- Cuts grass at 3000 rpm, clockwise from above, and swings back when it hits a stone.
- Datum: the pivot's axis at the underside of the cutter bar. The pivot is 165 mm from the cutter's axis.
- It swings on a fixed 20 mm bush. Between the bar and the bush's flange there are 3.5 mm.
- The lowest screws and flanges reach 8.5 mm below the datum and must not touch the ground first.
- Bolt heads lie within 39 mm of the cutter's axis.
- The cut is 540 mm wide; the housing's wall is at 279 mm radius.
- Sand, stones and wet grass.
- Two per machine, 600 a year, and many more as spares.

The edge has to be the lowest thing on the rotor, yet the pivot is higher up. So the knife is cranked down 10 mm beyond its pivot, and its edge runs 5 mm below every head and flange.

I cut it from 3 mm plate of 450 HB, which holds an edge in sand and leaves 0.5 mm of play in the 3.5 mm gap. The bend radius is 9 mm, three times the thickness, to suit hard plate. A 25° bevel is ground along the outer 48 mm of the leading side.

The tip is 104 mm from the pivot, which gives the 540 mm circle. Folded right in, it stops 61 mm from the axis, clear of the bolt heads.

At speed the crank and the part beyond it pull with about 2 kN, on average 8 mm below the pivot's plane. That is 16 N m on a 48 x 3 mm section, or about 235 MPa with the pull itself. The hole is 20.5 mm, so the knife swings freely.

CAD program (CadQuery, mm):

```python
"""Knife. Swings on the bar, and is cranked down to its edge. That leads at -y, as the cutter turns clockwise from above.

The origin is on the pivot's axis at the knife's underside, 3.5 below the datum; x runs to the tip, z up.
"""

import math
import cadquery as cq

KNIFE_T, KNIFE_WIDE, KNIFE_REACH, KNIFE_HEEL, KNIFE_BEVEL = 3, 48, 104, 22, 25
KNIFE_KNEE, KNIFE_CRANK, KNIFE_DROP, KNIFE_BEND, KNIFE_EDGE = 26, 20, 10, 9, 48  # the edge runs 5 below every screw head
KNIFE_BUSH = 20
KNIFE_PLAY = 0.5

KNIFE_FOOT = KNIFE_KNEE + KNIFE_DROP / math.tan(math.radians(KNIFE_CRANK))

edge, run, t = -KNIFE_WIDE / 2, KNIFE_T / math.tan(math.radians(KNIFE_BEVEL)), KNIFE_T / 2

# The bends' sharp corners, in x and z
mitre = t * math.tan(math.radians(KNIFE_CRANK / 2))
knee_under, knee_top = (KNIFE_KNEE - mitre, 0), (KNIFE_KNEE + mitre, KNIFE_T)
foot_under, foot_top = (KNIFE_FOOT - mitre, -KNIFE_DROP), (KNIFE_FOOT + mitre, KNIFE_T - KNIFE_DROP)

knife = (
    cq.Workplane("XZ")
    .polyline([
        (-KNIFE_HEEL, 0), knee_under, foot_under, (KNIFE_REACH, -KNIFE_DROP),
        (KNIFE_REACH, KNIFE_T - KNIFE_DROP), foot_top, knee_top, (-KNIFE_HEEL, KNIFE_T),
    ])
    .close()
    .extrude(KNIFE_WIDE / 2, both=True)
)
for (x, z), radius in (
    (knee_under, KNIFE_BEND),
    (knee_top, KNIFE_BEND + KNIFE_T),
    (foot_under, KNIFE_BEND + KNIFE_T),
    (foot_top, KNIFE_BEND),
):
    knife = knife.edges(cq.selectors.NearestToPointSelector((x, 0, z))).fillet(radius)
knife = knife.edges("|Z").fillet(2)

bore = cq.Workplane("XY").circle((KNIFE_BUSH + KNIFE_PLAY) / 2).extrude(KNIFE_T)
bevel = (
    cq.Workplane("YZ", origin=(KNIFE_REACH, edge, -KNIFE_DROP))
    .polyline([(0, 0), (run, KNIFE_T), (0, KNIFE_T)])
    .close()
    .extrude(-KNIFE_EDGE)
)

result = knife.cut(bore).cut(bevel)
```
